- Four of these hold a vial rack's plates above its plastic tub.
- Datum: the tub's top face.
- From below: an M4 stud stands 7 above the tub at each corner of a 140 square, through a 4.3 hole.
- From above: a floor plate 1.5 thick, with M4 studs that reach 8.5 below it at the same places.
- Vials 45 high stand on the plate, and their tops must be 76.5 above the tub for the gripper.
- Load: about 2.5 kg on the four, plus the pull of the threads on polypropylene.
- Wet now and then with solvents or water, and wiped.
- 1,600 a year.

The height follows from the vials: 76.5 - 45 - 1.5 = 30 mm from tub to plate. A stud comes in at each end, so the post is a long nut that also sets the distance.

It is turned from Ø10 bar in 303, which stands wiping and cuts quickly; at 1,600 a year that matters. A 3.3 mm core hole runs right through, and M4 threads go 10 mm deep from both ends. The studs fill 7 and 8.5 mm of them and never meet.

Ten millimetres of diameter gives each post a ring of 55 mm² on the tub, outside the 4.3 mm hole. The 2.5 kg puts only about 6 N on each post, so the screw's pull is what presses on the plastic. Edges are broken by 0.3 mm.

CAD program (FreeCAD, mm):

```python
"""Long post."""

import FreeCAD as App
import Part
from FreeCAD import Vector

PITCH = {2: 0.4, 2.5: 0.45, 3: 0.5, 4: 0.7, 5: 0.8, 8: 1.25}
POST_L = {28: 20, 15: 30, 8: 30}


def sleeve(d, bore, length, edge=0.3):
    body = Part.makeCylinder(d / 2, length)
    rims = [e for e in body.Edges if isinstance(e.Curve, Part.Circle)]
    body = body.makeChamfer(edge, rims)
    return body.cut(Part.makeCylinder(bore / 2, length))


def make_long_post():
    length = POST_L[8]
    d, depth = 4, 10
    part = sleeve(10, 4 - PITCH[4], length)
    bottom = Part.makeCylinder(d / 2, depth)
    top = Part.makeCylinder(d / 2, depth, Vector(0, 0, length - depth))
    return part.cut(bottom).cut(top)


result = make_long_post()
Part.show(result)
```
